A chamber of up to 60 kg sits on a sheet tray that slides down a 10° slope into its cabinet. We need a stud, two per tray, that stops the tray's rear edge, locates it sideways and keeps it from lifting. Nobody can reach the place with a tool once the tray is in.

Take the upper face of the track as datum. The track is of stainless steel, 3 mm thick, with an 8 mm hole for the stud that can be reached from below. The tray is 3 mm thick and lies on that face. Its rear edge has open-ended slots, one 10.3 mm wide and one 12, whose closed ends stop 5 mm in front of the stud's centre.

Water may drip here. 240 studs a year.

The slope pushes the tray back with 60 x 9.81 x sin 10° = 102 N. Even if one stud takes it all, the shear in its 7.9 mm tenon is about 2 MPa, so fit and handling set the sizes.

The tenon fills the track's 3 mm thickness and is plug-welded from below. Above it a 10 mm neck meets the slot's closed end. It has 0.3 mm of play in the narrow slot, which locates the tray; the wide slot takes up the frame's error.

The neck is 3.3 mm high, so a 3 mm tray slides under the head with 0.3 mm to spare. The head is 18 mm across, wide enough to overlap both slots, and 3 mm thick. Its edges are chamfered 1 mm, so that a slightly raised tray is led under it.

It is turned from 304 bar, which welds to a stainless track and does not rust.

The part in build123d (millimetres):

```python
"""Tray stud. Plug-welded into its track, whose face is z = 0."""

from build123d import *

LEAD_IN = 0.5
TRACK_T = 3
TRAY_T = 3
STUD_HOLE = 8
STUD_NECK = 10
STUD_HEAD = (18, 3)
STUD_PLAY = 0.3
TENON_PLAY = 0.1


def steps(z, *lengths, mode=Mode.ADD):
    """Cylinders (diameter, length) end to end along z; a negative length runs downward."""
    for d, length in lengths:
        with Locations((0, 0, z + length / 2)):
            Cylinder(d / 2, abs(length), mode=mode)
        z += length


with BuildPart() as part:
    steps(-TRACK_T, (STUD_HOLE - TENON_PLAY, TRACK_T), (STUD_NECK, TRAY_T + STUD_PLAY), STUD_HEAD)
    chamfer(part.edges().filter_by(GeomType.CIRCLE).group_by(SortBy.RADIUS)[-1], 2 * LEAD_IN)

result = part.part
```
